Each gripper jaw swings about 40° on a shaft, and that shaft is yours. Measure from its middle.

Two bearing blocks, 30 mm wide with 25 mm oil-filled bushes, stand at ±112 mm. Two jaw arms, 25 mm thick and bored 25 mm, sit at ±185 mm; an 8 mm cross pin through each arm must pass through the shaft as well. The arm at −185 is also the lever for the air cylinder, which pushes across the shaft with up to 3,060 N. Part of the jaw's 240 N m passes along the shaft to the other arm.

End float must stay below 1 mm. The air is dusty and nobody will grease it. Two per gripper, 600 a year.

The cylinder pushes 73 mm outside the nearer bearing: 3,060 N × 73 mm = 223 N m. In a plain 25 mm shaft that is 146 MPa in bending. Turned down to 20 mm there, it would be 284 MPa before any notch effect. So the shaft keeps one diameter from end to end, with no step or groove on the lever's side.

It is held endways at the other bearing, where the cylinder hardly bends it. Two grooves, 23.9 mm across and 1.3 mm wide, take circlips on both sides of that block and leave under 1 mm of float.

The shaft is C45 bright bar, 400 mm long, so it stands 2.5 mm out of each arm. Two 8 mm holes take the cross pins. It is ground to 24.95 mm and chromed, because a smooth, hard surface lasts in a sintered bush that gets dust and no grease.

CAD program (FreeCAD, mm):

```python
"""Jaw shaft. It has no step or groove at the lever's end, where the cylinder bends it."""

import FreeCAD as App
import Part
from FreeCAD import Vector

FRONT = Vector(1, 0, 0)


def drum(d, low, high):
    """A cylinder about the z axis."""
    return Part.makeCylinder(d / 2, high - low, Vector(0, 0, low))


BEAM_X = 112
SWING_ARM_X = 185
SWING_ARM_T = 25
BLOCK_T = 30
JAW_SHAFT_D = 25
_tip = SWING_ARM_X + SWING_ARM_T / 2 + 2.5
CIRCLIP_D = 30
GROOVE_D = 23.9
GROOVE_W = 1.3
CIRCLIP_PLAY = 0.3
CIRCLIP_X = [BEAM_X + side * ((BLOCK_T + GROOVE_W) / 2 + CIRCLIP_PLAY) for side in (-1, 1)]  # on both sides of the block away from the lever
JAW_GROOVES = [(GROOVE_D, x - GROOVE_W / 2, x + GROOVE_W / 2) for x in CIRCLIP_X]

shaft = drum(JAW_SHAFT_D - 0.05, -_tip, _tip)
shaft = shaft.makeChamfer(1, [e for e in shaft.Edges if isinstance(e.Curve, Part.Circle)])
for d, low, high in JAW_GROOVES:
    shaft = shaft.cut(drum(CIRCLIP_D, low, high).cut(drum(d, low, high)))
for x in (-SWING_ARM_X, SWING_ARM_X):
    depth = JAW_SHAFT_D + 4
    shaft = shaft.cut(Part.makeCylinder(8 / 2, depth, Vector(-depth / 2, 0, x), FRONT))

result = shaft
Part.show(result)
```
